Design the iron core of an eight-pole permanent magnet rotor that gives 1 N m and runs at up to 3,000 rpm.

It slides onto a 24 mm shaft with a 6 mm key standing 2.5 out. A 32 mm spacer on one side and a balance weight with a 38 mm hub on the other clamp it, so iron must lie under both. The stator around it has a 96 mm bore and is 25 mm long. Keep 0.5 mm of air between them.

The magnets are bought blocks, 25 long, 24 wide and 3 thick, 13.5 g each, one to a pole. They are glued in and must not be able to fly out. The field in the core changes as it passes the stator's teeth. We need 3,000 cores a year.

The changing field would drive eddy currents in solid iron, so the core is a stack of 0.5 mm electrical sheet. Fifty sheets make the 25 mm length. That is 150,000 sheets a year, and a stamping tool pays.

The outside is 95, for 0.5 mm of air. The magnets lie in closed pockets of 3.2 x 24.3, which leave room for glue. About 1.1 mm of iron closes each pocket's outer corners. Magnet and pole cap pull with roughly 104 N at 3,000 rpm. The cap bends like a beam held at both ends: 104 x 24.3 / 12 = 211 N mm on 25 x 1.1² / 6 = 5 mm³, or about 42 MPa. Thin bridges also leak little flux.

Eight 16 mm holes on a radius of 28 take out 0.3 kg. They start at a radius of 20, outside the spacer and the weight's hub, and leave 5.6 mm of iron behind the magnets for the flux. The bore is ground after stacking to run true.

The model, in CadQuery:

```python
"""Rotor core."""

import cadquery as cq

RETAINER_D = 94
STACK_L = 25
STATOR_BORE = RETAINER_D + 2
AIR_GAP = 0.5
POLES = 8
MAGNET_W = 24
MAGNET_T = 3
MAGNET_R = 43.2
ROTOR_HOLES = (28, 16)
SHAFT_D = 24
KEY_W = 6
KEY_RISE = 2.8


def keyed_bore(d, length):
    keyway = cq.Workplane("XY").box(
        d / 2 + KEY_RISE, KEY_W, length, centered=(False, True, False)
    )
    return cq.Workplane("XY").circle(d / 2).extrude(length).union(keyway)


part = (
    cq.Workplane("XY")
    .circle(STATOR_BORE / 2 - AIR_GAP)
    .polarArray(MAGNET_R, 0, 360, POLES)
    .rect(MAGNET_T + 0.2, MAGNET_W + 0.3)
    .polarArray(ROTOR_HOLES[0], 0, 360, POLES)
    .circle(ROTOR_HOLES[1] / 2)
    .extrude(STACK_L)
    .cut(keyed_bore(SHAFT_D, STACK_L))
)

result = part
```
